- The job: carry the foot of the linear actuator that lifts a delivery robot's lid.
- Datum: centre of the top face, with X forward and Y across.
- Side rails: 20 mm square 6063 tube, inner faces at Y ±219, tops level with the datum.
- The actuator's foot bracket is 50 mm long in X and 24 mm wide, centred. Two 4 mm blind rivets at X ±19 hold it through a 1.2 mm deck sheet.
- Load: up to 400 N straight down, where the actuator's clutch slips.
- Four M8 socket screws stand lower down at X 5, Y ±186 and ±207. They are tightened from above with a 6 mm hexagon key before the deck goes on.
- A second row of these screws at X 35 must stay free for the key.
- The battery's top lies 21.8 mm below the datum. A 2.5 mm foam pad under the beam must be squeezed on it.
- 20 a year.

The bracket's rivets stand 38 mm apart fore and aft, so a narrow tube can't take both. I choose 60 × 20 × 1.5 rectangular tube in 6063-T6, sawn to 438 mm and welded between the rails. Its front edge at X 30 leaves the key's way free at X 35, and its 20 mm height leaves 1.8 mm over the battery, which squeezes the pad.

The clutch load gives 400 N × 438 mm / 4 = 44 N m. With the rivet holes taken off, the section modulus is about 1,456 mm³, so the stress is 30 MPa.

Four 10 mm holes go through both walls over the hidden screws. A 6 mm key passes, while the screws' heads stay below. The same holes let hot air out during welding, so the beam needs no separate vent. The rivet holes are 4.1 mm.

The part in OpenSCAD (millimetres):

```openscad
// Actuator beam.
//
// The origin is the tube's centre, 10 below the brief's datum. X runs along the tube, which is the brief's Y; Y points to the rear, which is the brief's -X.

$fn = 96;

WHEELBASE = 380;
TUBE = 20;
TUBE_WALL = 1.5;
FRAME_HALF = 239;
BEAM_W = 60;
BEAM_X = -210;
INNER_HALF = FRAME_HALF - TUBE;
RIVET_HOLE = 4.1;
BOLT_X = 15;
BOLT_Y = [186, 207];
DRIVER_HOLE = 10;
FORK_X = -210;
FORK_HOLES = [-19, 19];
CROSS_L = 2 * INNER_HALF;
FORK_RIVETS = [for (x = FORK_HOLES) FORK_X + x];
eps = 1;

module tube(length, width, height) {
    difference() {
        cube([length, width, height], center = true);
        cube([length + 2 * eps, width - 2 * TUBE_WALL, height - 2 * TUBE_WALL], center = true);
    }
}

module hole(x, y, d) {
    translate([x, y, 0])
        cylinder(h = TUBE + 2 * eps, d = d, center = true);
}

difference() {
    tube(CROSS_L, BEAM_W, TUBE);

    for (x = FORK_RIVETS)
        hole(0, BEAM_X - x, RIVET_HOLE);

    for (side = BOLT_Y, s = [-1, 1])
        hole(s * side, BEAM_X + WHEELBASE / 2 + BOLT_X, DRIVER_HOLE);
}
```
